- Hangs one gearmotor, with its wheel, under the deck of a small classroom robot. The same piece should serve left and right.
- Datum: z = 0 at the deck's underside, x = 0 at the plane the motor's lugs bear on (outboard positive), y = 0 at the middle of the motor case.
- Deck: 4.2 mm holes on an 8 mm grid, with columns at x = -14.5 and -22.5 and a row at y = 0.
- Motor: case 40 (y) x 20 (z), centred at z = -17, reaching inboard to x = -26.5. Its lugs lie outboard of x = 0, with M4 holes at y = ±24, z = -12 and -22.
- Battery housing: its side is at x = -26.9.
- Loads: 38 N upward at the wheel, x = 21.5, when someone leans on the middle of the robot, and 82 N when they lean on its front corner; 0.35 N m about the axle at stall.
- Dry classroom use, taken apart often. 6,000 a year.

The motor needs a vertical face and the deck a horizontal one, so this is an angle in 2 mm 5052-H32. At 6,000 a year a die that pierces and blanks it pays, and one fold finishes it.

The leg is a fork. Its 40.5 mm opening clears the case by 0.25 mm a side and starts 0.25 mm above it. The two tines are 15.75 mm wide and take the lugs on four 4.2 mm holes. The wheel load bends them with 38 × 21.5 = 817 N mm. Across the upper holes the section modulus is 2 × 11.55 × 2²/6 = 15.4 mm³, so the stress is 53 MPa, just over a quarter of the yield of 193. The hand on the front corner sets the thickness: 82 × 21.5 = 1763 N mm gives about 115 MPa, 60% of yield. In 1.5 mm sheet the section modulus would be only 2 × 11.55 × 1.5²/6 = 8.66 mm³ and the stress about 204 MPa, 5% over yield, so that hand could bend the leg.

The fold's inside radius is 2 mm, one thickness, so that the sheet doesn't crack. The fold ends 2.75 mm above the opening, close enough to push the edge there slightly out of flat, but nothing bears on it.

The flange is 26.5 mm wide, which leaves 0.4 mm to the battery housing. It carries two columns of nine grid holes, so the bolts can go where the deck is free. The piece is symmetrical about the motor case, so turned round it fits the other side.

CAD program (CadQuery, mm):

```python
"""Motor bracket. An angle under the deck; its forked leg takes the gearmotor. The origin is on the outer corner of the fold."""

import cadquery as cq

PITCH, HOLE = 8, 4.2
SHEET, BEND_R, CORNER_R = 2, 2, 4  # 1.5 sheet would yield under a hand on the robot's front corner; the fold's inside radius is one thickness
DECK_Z = 52
AXLE_Z = 35
MOUNT_X = 54.5
MOTOR_L = 40
MOTOR_W = 20
LUG_PITCH = (48, 10)
BRACKET_L, BRACKET_FLANGE, BRACKET_LEG = 72, 26.5, 26
BRACKET_COLS = (32, 40)
FORK_W, FORK_TOP = MOTOR_L + 0.5, DECK_Z - AXLE_Z - MOTOR_W / 2 - 0.25


def row(count, pitch=PITCH):
    return [(k - (count - 1) / 2) * pitch for k in range(count)]


def corners(length, width):
    return [(x, y) for x in row(2, length) for y in row(2, width)]


BRACKET_HOLES = [(x - MOUNT_X, y) for x in BRACKET_COLS for y in row(BRACKET_L // PITCH)]
BRACKET_LUG_HOLES = [(y, z + AXLE_Z - DECK_Z) for y, z in corners(*LUG_PITCH)]

bend = BEND_R + SHEET
bracket = (
    cq.Workplane("XZ")
    .moveTo(-BRACKET_FLANGE, 0)
    .lineTo(-bend, 0)
    .tangentArcPoint((0, -bend), relative=False)
    .lineTo(0, -BRACKET_LEG)
    .lineTo(-SHEET, -BRACKET_LEG)
    .lineTo(-SHEET, -bend)
    .tangentArcPoint((-bend, -SHEET), relative=False)
    .lineTo(-BRACKET_FLANGE, -SHEET)
    .close()
    .extrude(BRACKET_L / 2, both=True)
    .edges("(|Z and <X) or (|X and <Z)")
    .fillet(CORNER_R)
)

deck_holes = cq.Workplane("XY").pushPoints(BRACKET_HOLES).circle(HOLE / 2).extrude(-SHEET)
fork = (
    cq.Workplane("YZ")
    .center(0, -FORK_TOP - BRACKET_LEG / 2)
    .rect(FORK_W, BRACKET_LEG)
    .extrude(-SHEET)
    .edges("|X")
    .fillet(SHEET / 2)
)
lug_holes = cq.Workplane("YZ").pushPoints(BRACKET_LUG_HOLES).circle(HOLE / 2).extrude(-SHEET)

result = bracket.cut(deck_holes).cut(fork).cut(lug_holes)
```
